The dust bin of a robot vacuum cleaner lifts out for emptying; 30,000 a year. Positions in mm from the body's centre on the floor, front toward -y.

- Room: x ±68.7 (±80 above z 34, within 7 of y 0), from y -39.5 back to a radius of 82.7; behind y 22.7 only above z 40.4, over a fan. Its corners are rounded in plan, by 34.7 in front and 15.7 at the rear.
- It stands on the chassis at z 10.9.
- Dirty air comes up from a mouth 60 x 6 at (0, 4), whose flange ends at z 9.5. A foam gasket, glued under the bin, seals the gap of 1.4 between them. A rubber flap, glued along its rear edge, keeps the dirt in.
- Clean air leaves downward through a 26 opening at (0, 58), onto a gasket at z 40.7.
- A filter in a frame, 60.4 x 34.4 inside, covers that opening, centred at y 56.
- A separate cover lies on the rim at z 51.5 and clips under something at z 40, at x ±69, y 0.
- At least 0.25 l; about 0.1 kg of dust.

The air leaves over the fan, so the bin must reach back there. I make it one ABS moulding with a step: its floor is at z 10.9 in front and at 40.7 behind. With 1.5 mm walls the gross volume is about 0.30 l; the usable part is to be tested.

The inlet continues upward as a riser to z 36. Dirt that comes over its top falls beside it, and the flap keeps it in. Behind the opening, the riser's top has a land 8 mm deep, to which the flap is glued. The land is cored out from below to keep the walls even.

Around the outlet stands a low rectangular wall, up to z 45. The filter frame drops over it, and so covers far more area than the 26 mm hole.

A lug on each side ends at z 40 for the cover's clips. The walls are drafted, so the bin lifts easily out of its well, and out of the mould without slides.

The part in build123d (millimetres):

```python
"""Bin."""

from math import radians, sqrt, tan
from build123d import *

ADD = Mode.ADD
CUT = Mode.SUBTRACT
ORIGIN = [(0, 0)]


def pair(*spots):
    """Each place, and its twin on the other side."""
    return [(side * x, y) for x, y in spots for side in (1, -1)]


DRAFT = 1
FINE_DRAFT = 0.6
LEAD = 0.3
BODY_R = 130
FLOOR = 8
MOUTH_Y = 4
MOUTH_W = 60
MOUTH_L = 6
FLANGE_TOP = FLOOR + 1.5
FOAM_FITTED = 1.4
BIN_X, BIN_FRONT, BIN_STEP, BIN_R, BIN_CORNER = 68, -38.8, 22, 82, 34
BIN_WALL = 1.5
BIN_LOW = FLANGE_TOP + FOAM_FITTED
BIN_SHELF = 40.7
BIN_TOP = 51.5
CHIMNEY_TOP = 36
FLAP_LAND = 7
CLIP_W = 10
LUG_Z = 40
FILTER_W = 60
FILTER_L = 34
FILTER_Y = 56
FILTER_Z = 45
FAN = (0, 58)
INLET_D = 26


def turned(profile, at=ORIGIN, mode=ADD, arc=360, mid=180):
    """Revolves (r, z) or (r, z, fillet) corners about an upright axis at each place; an arc lies evenly about the bearing mid."""
    with BuildPart(mode=Mode.PRIVATE) as one:
        with BuildSketch(Plane.XZ.rotated((0, 0, mid - arc / 2))) as section:
            Polygon(*[p[:2] for p in profile], align=None)
            for r, z, radius in (p for p in profile if len(p) == 3):
                fillet(section.vertices().sort_by_distance((r, z, 0))[0], radius)
        revolve(axis=Axis.Z, revolution_arc=arc)
    with Locations(*at):
        add(one.part, mode=mode)


def lean(length, draft=DRAFT):
    return abs(length) * tan(radians(draft))


def hole(at, d, mouth, end, lead=LEAD, both=False, land=None):
    """A cored hole with a lead-in at its mouth, or at both ends. With land, it is d across for that depth only, and has draft beyond."""
    way = 1 if end > mouth else -1
    near = [(d / 2 + lead, mouth), (d / 2, mouth + way * lead)] if lead else [(d / 2, mouth)]
    far = [(d / 2, end - way * lead), (d / 2 + lead, end)] if both else [(d / 2, end)]
    if land:
        far = [(d / 2, mouth + way * land), (d / 2 - lean(abs(end - mouth) - land, FINE_DRAFT), end)]
    turned([(0, mouth), *near, *far, (0, end)], at, CUT)


def pad(sketch, root, tip, mode=ADD, draft=DRAFT, at=ORIGIN):
    """Extrudes an outline from the height root to the height tip, narrowing by its draft."""
    with BuildPart(mode=Mode.PRIVATE) as one:
        extrude(sketch, abs(tip - root), taper=draft)
        if tip < root:
            mirror(about=Plane.XY, mode=Mode.REPLACE)
    with Locations(*[(x, y, root) for x, y in at]):
        add(one.part, mode=mode)


def oblong(x0, x1, y0, y1, r=0, grow=0):
    with BuildSketch(mode=Mode.PRIVATE) as outline:
        with Locations(((x0 + x1) / 2, (y0 + y1) / 2)):
            Rectangle(abs(x1 - x0) + 2 * grow, abs(y1 - y0) + 2 * grow)
        if r:
            fillet(outline.vertices(), r)
    return outline.sketch


def block(w, l, root, tip, at=ORIGIN, mode=ADD, r=0, draft=DRAFT):
    pad(oblong(-w / 2, w / 2, -l / 2, l / 2, r), root, tip, mode, draft, at)


def prism(corners, plane, width, mode=ADD, twin=None):
    """Extrudes a polygon evenly to both sides of its plane; with twin, mirrored about that plane too."""
    with BuildPart(mode=Mode.PRIVATE) as one:
        with BuildSketch(plane):
            Polygon(*corners, align=None)
        extrude(amount=width / 2, both=True)
        if twin:
            mirror(about=twin)
    add(one.part, mode=mode)


def bin_outline(grow):
    x, front, r = BIN_X + grow, BIN_FRONT - grow, BIN_R + grow
    with BuildSketch(mode=Mode.PRIVATE) as outline:
        with BuildLine():
            Polyline((-x, sqrt(r**2 - x**2)), (-x, front), (x, front), (x, sqrt(r**2 - x**2)))
            ThreePointArc((x, sqrt(r**2 - x**2)), (0, r), (-x, sqrt(r**2 - x**2)))
        make_face()
        fillet(outline.vertices().group_by(Axis.Y)[-1], 15 + grow)
        fillet(outline.vertices().group_by(Axis.Y)[0], BIN_CORNER + grow)
    return outline.sketch


def bin_form(grow, low, shelf, top=BIN_TOP):
    """The bin's body, larger all round by grow: deep in front, shallow over the fan."""
    with BuildPart(mode=Mode.PRIVATE) as form:
        pad(bin_outline(grow + lean(top - BIN_TOP)), top, low)
        step, slope = BIN_STEP + grow, lean(1)
        prism([(step - slope * BIN_SHELF, 0), (step + slope * (shelf - BIN_SHELF), shelf), (BODY_R, shelf), (BODY_R, 0)], Plane.YZ, 2 * BODY_R, CUT)
    return form.part


def chimney(grow=0):
    return oblong(-MOUTH_W / 2, MOUTH_W / 2, MOUTH_Y - MOUTH_L / 2, MOUTH_Y + MOUTH_L / 2 + FLAP_LAND, 2 + grow, grow)


shelf = BIN_SHELF + BIN_WALL
with BuildPart() as box:
    add(bin_form(0, BIN_LOW, BIN_SHELF))
    block(3, CLIP_W + 2, BIN_TOP, LUG_Z, pair((BIN_X - 0.3, 0)))
    add(bin_form(-BIN_WALL, BIN_LOW + BIN_WALL, shelf), mode=CUT)
    pad(chimney(BIN_WALL), BIN_LOW + BIN_WALL, CHIMNEY_TOP)
    block(MOUTH_W, MOUTH_L + 0.4, BIN_LOW, CHIMNEY_TOP, [(0, MOUTH_Y + 0.2)], CUT, 2)  # the riser
    land = MOUTH_Y + MOUTH_L / 2
    pad(oblong(-MOUTH_W / 2, MOUTH_W / 2, land + BIN_WALL, land + FLAP_LAND, 2), BIN_LOW, CHIMNEY_TOP - BIN_WALL, CUT)  # cores out the flap's land
    block(FILTER_W, FILTER_L, shelf, FILTER_Z, [(0, FILTER_Y)], r=6)
    block(FILTER_W - 2.4, FILTER_L - 2.4, FILTER_Z, shelf, [(0, FILTER_Y)], CUT, 4.8)
    hole([FAN], INLET_D, shelf, BIN_SHELF, 0)

result = box.part
```
